Move water straight up through a pool robot's duct, so that the robot filters and is pressed to floor or wall. All heights are from the tip of the motor shaft.

The shaft is 8 mm in diameter up to 15.5 mm below the tip. It then cones down over 2.75 mm to 6 mm, with a flat 2.5 mm from the axis. The tip is tapped M3, 10 deep, for a screw with a 9 mm washer. The duct's bore is 68 mm at its lower edge, 16.5 below the tip, and narrows 0.7° a side upward. A grille lies 13 above the tip. Fixed fins end 18 below it, outside 30 mm radius; a seal housing ends 25 below.

The motor turns counter-clockwise seen from above, at 2,800 rpm, with 0.22 N m rated and 0.5 N m peak. Fine sand and hair pass through. The water is chlorinated, at 5 to 45 °C. Annual need: 20,000.

Thin blades must stay stiff in warm water with sand in it. Polypropylene with 30% glass does that, resists chlorine and moulds well.

Three blades each span 84° and rise 17 mm. Together they cover 252°, so none overlaps another and a two-part mould opens without slides. Measured along the axis, each blade thins from 3 mm at the root to 1.6 at the tip. Square to its face it is about 1.5 mm thick at the hub, where it is steepest, 2 midway and 1.5 at the tip. The 32.5 mm radius leaves 1.5 mm at the duct's mouth and about 1.3 higher up, room for sand without a large leak. The blade corners are cut back.

The hub is centred at both ends: 3 mm of bore on the 8 mm shaft, and 7 mm on the flatted end. It seats on the shaft's tip, so the screw clamps only a 2.5 mm floor.

The flat carries the torque. At 0.5 N m its loaded half sees about 40 to 50 MPa on average, the figure to prove in a stall test.

The model, in FreeCAD:

```python
"""Propeller. z runs up from the floor under the robot; the tip of the motor shaft is at z = 180.5."""

import math
import FreeCAD as App
import Part
from FreeCAD import Vector

WALL = 2.5
THICK = 3
DRAFT = 0.7
SHAFT_D = 8
PUMP_TIP = 6
PUMP_FLAT = 2.5
PUMP_DRIVE_L = 7
PROP_Z, PROP_TOP, PROP_R, PROP_HUB, BLADES, BLADE_ARC, BLADE_Z, BLADE_RISE = 162, 183, 32.5, 13, 3, 84, 164, 17
AXIS = Vector(0, 0, 1)


def lean(height, draft=DRAFT):
    return abs(height) * math.tan(math.radians(draft))


def polar(radius, degrees):
    return radius * math.cos(math.radians(degrees)), radius * math.sin(math.radians(degrees))


def cone(d, start, end, draft=DRAFT):
    height = end - start
    return Part.makeCone(d / 2, d / 2 - lean(height, draft), abs(height), Vector(0, 0, start), Vector(0, 0, height))


def pin(d, start, end):
    return Part.makeCylinder(d / 2, end - start, Vector(0, 0, start))


def flatted(d, flat, start, end, draft):
    side = Part.makePolygon([
        Vector(-d, flat, start),
        Vector(-d, flat - lean(end - start, draft), end),
        Vector(-d, flat + d, end),
        Vector(-d, flat + d, start),
        Vector(-d, flat, start),
    ])
    return cone(d, start, end, draft).cut(Part.Face(side).extrude(Vector(2 * d, 0, 0)))


def lead_in(d, at, way, size=0.6):
    """The chamfer at the mouth of a bore that runs from height at along way."""
    return cone(d + 2 * size, at, at + way * (size + 0.2), 45)


def blade_stations():
    """Angle and height of the blade's middle surface, from its leading to its trailing edge."""
    return [(-BLADE_ARC * i / 6, BLADE_Z + BLADE_RISE * i / 6) for i in range(7)]


def radial(degrees, points):
    return Part.makePolygon([Vector(*polar(r, degrees), z) for r, z in points + points[:1]])


def loft(sections):
    return Part.makeLoft(sections, True, False, False, 8)


def under_blade(inner, outer, foot):
    """All that lies between a blade's middle surface and the height foot, with both ends leaning out by 4 degrees."""
    stations = blade_stations()
    body = loft([radial(a, [(inner, foot), (outer, foot), (outer, z), (inner, z)]) for a, z in stations])
    wedges = []
    for (a, z), way in ((stations[0], 1), (stations[-1], -1)):
        wedge = Part.Face(Part.makePolygon([
            Vector(inner, 0, z),
            Vector(inner, 0, foot),
            Vector(inner, way * lean(z - foot, 4), foot),
            Vector(inner, 0, z),
        ]))
        wedges.append(wedge.extrude(Vector(outer - inner, 0, 0)).rotated(Vector(), AXIS, a))
    return body.fuse(wedges)


root, tip, inner, floor = 1.5, 0.8, PROP_HUB / 2 - 1, PROP_TOP - WALL
reach = [PROP_R - short for short in (5, 1, 0, 0, 0, 0.5, 3)]
ramp = under_blade(inner, PROP_HUB, PROP_Z - 1)
blade = loft([
    radial(a, [(inner, z - root), (r, z - tip), (r, z + tip), (inner, z + root)])
    for (a, z), r in zip(blade_stations(), reach)
])
# under a blade the hub is drafted the other way
blade = blade.fuse(cone(PROP_HUB + 1.4, PROP_TOP, PROP_Z).common(ramp)).removeSplitter()

propeller = cone(PROP_HUB + 0.4, PROP_Z, PROP_TOP)
propeller = propeller.fuse([blade.rotated(Vector(), AXIS, 360 * i / BLADES) for i in range(BLADES)]).removeSplitter()
# It is centred at both ends of the hub, seats on the shaft's tip and is driven by the flat.
propeller = propeller.cut([
    pin(SHAFT_D + 0.06, PROP_Z, PROP_Z + THICK),
    lead_in(SHAFT_D + 0.06, PROP_Z, 1, 0.4),
    cone(SHAFT_D + 0.06, PROP_Z + THICK, floor - PUMP_DRIVE_L, 2),
])
propeller = propeller.cut([
    flatted(PUMP_TIP + 0.12, PUMP_FLAT + 0.06, floor - PUMP_DRIVE_L, floor, 0.5),
    cone(3.5, floor, PROP_TOP, 2),
])

result = propeller.removeSplitter()
Part.show(result)
```
